- The block above a lifting foot's ball joint. It joins ball stud, leg and ejector, and leads vacuum from one to the other.
- Datum: lower end face on the leg's axis, z 0.
- From below: ball stud, M6 thread 7 long, 3 mm vacuum bore, ball centre at z −8.
- From above: a solid leg coupler with an M8 × 1 stud 7 long and a 10.5 mm shoulder, seating at z 32.
- From one side: an ejector on a hollow M5 stud 4 long. Its body is 24 wide and lies flat against the block, level or tilted by 30°.
- Sideways force of 108 N at the ball when the cup slips; 141 N of pull.
- It is lifted at every step, so keep it light.
- Four a year.

Three threaded neighbours meet at right angles, which suits a plain square block. I mill it from 6061 bar, 13 × 13 × 32 mm. The flat side gives the ejector a seat, and with the port at z 16 its 24 mm body, when level, leaves 4 mm at each end.

A 5 mm drilling runs up from the M6 thread. The M8 × 1 thread comes down from the top, and the coupler's solid stud closes the passage there. The side port breaks into it halfway, so air has one way to go: from the ball to the ejector. Parallel threads leak when dry, so all three go in with locking thread sealant, which also holds the ejector at its angle.

Bending is greatest at the upper thread. With 108 N at the ball the moment is 108 × 40 = 4.3 N m, and the bored section takes 13 MPa when the force is square to a flat, or 18 MPa at a corner when the cup slips along the diagonal. Size is set by the threads and the seat, not by strength.

The model, in build123d:

```python
"""Foot block."""

import math
from typing import NamedTuple
from build123d import *

WAYS = {"+X": (1, 0, 0), "-X": (-1, 0, 0), "+Y": (0, 1, 0), "-Y": (0, -1, 0), "+Z": (0, 0, 1), "-Z": (0, 0, -1)}
DRILL_POINT = 140
LEAD_IN = 0.3


class Thread(NamedTuple):
    d: float
    pitch: float
    core: float  # tap drill


M5 = Thread(5, 0.8, 4.2)
M6 = Thread(6, 1, 5)
M8_FINE = Thread(8, 1, 7)


class Holes(NamedTuple):
    """Like holes, drilled from one side of a piece."""
    name: str
    face: str
    at: list  # their mouths
    size: object  # a diameter or a Thread
    depth: float  # at the full diameter
    tapped: float = 0  # depth of a thread that ends before the hole does
    through: bool = False
    reamed: bool = False
    sink: float = 0  # 90 degree countersink, across
    seat: tuple = ()  # counterbore: across, deep


STUD_L = 7
PORT_DEPTH = 5
FOOT_SIDE = 13
FOOT_H = 32
FOOT_HOLES = [Holes("Ball stud", "-Z", [(0, 0, 0)], M6, FOOT_H, tapped=STUD_L + 2, through=True),
              Holes("Coupler", "+Z", [(0, 0, FOOT_H)], M8_FINE, STUD_L + 4, tapped=STUD_L + 2),
              Holes("Ejector port", "-X", [(-FOOT_SIDE / 2, 0, FOOT_H / 2)], M5, FOOT_SIDE / 2 + 0.3, tapped=PORT_DEPTH + 0.2)]


def outline(points, plane=Plane.XY):
    """A closed sketch through points; a third number is the radius of the arc that arrives there (clockwise if positive)."""
    with BuildSketch(plane) as sketch:
        with BuildLine():
            for a, b in zip(points, points[1:] + points[:1]):
                RadiusArc(a[:2], b[:2], b[2]) if len(b) > 2 else Line(a[:2], b[:2])
        make_face()
    return sketch.sketch


def turn(points, bore=0.0, mode=Mode.ADD):
    """Revolves a run of (radius, z) about z, closed along the bore."""
    ends = [(bore / 2, p[1]) for p in (points[-1], points[0]) if p[0] != bore / 2]
    revolve(outline(points + ends, Plane.XZ), Axis.Z, mode=mode)


def span(size):
    return size if isinstance(size, tuple) else (-size / 2, size / 2)


def bar(x, y, z, mode=Mode.ADD):
    """A box; each way is (from, to), or a size about the origin."""
    x, y, z = span(x), span(y), span(z)
    with Locations((sum(x) / 2, sum(y) / 2, sum(z) / 2)):
        Box(abs(x[1] - x[0]), abs(y[1] - y[0]), abs(z[1] - z[0]), mode=mode)


def on(point, face="+Z", x=None):
    """A place whose z stands out of a face."""
    return Plane(point, x_dir=WAYS.get(x, x), z_dir=WAYS[face]).location


def hole_shape(row):
    """One hole of a row, going down from z = 0."""
    thread = isinstance(row.size, Thread)
    r, core = (row.size.d / 2, row.size.core / 2) if thread else (row.size / 2, row.size / 2)
    if row.seat:
        points = [(row.seat[0] / 2, 0), (row.seat[0] / 2, -row.seat[1]), (r, -row.seat[1])]
    elif row.sink:
        points = [(row.sink / 2, 0), (r, r - row.sink / 2)]
    else:
        points = [(r + LEAD_IN, 0), (r, -LEAD_IN)] if row.reamed else [(r, 0)]
    points += [(r, -row.tapped), (core, -row.tapped), (core, -row.depth)] if row.tapped else [(r, -row.depth)]
    if not row.through:
        points.append((0, -row.depth - core / math.tan(math.radians(DRILL_POINT / 2))))
    with BuildPart() as hole:
        turn(points)
    return hole.part


def drill(rows):
    for row in rows:
        shape = hole_shape(row)
        with Locations(*[on(p, row.face) for p in row.at]):
            add(shape, mode=Mode.SUBTRACT)


with BuildPart() as block:
    bar(FOOT_SIDE, FOOT_SIDE, (0, FOOT_H))
    drill(FOOT_HOLES)

result = block.part
```
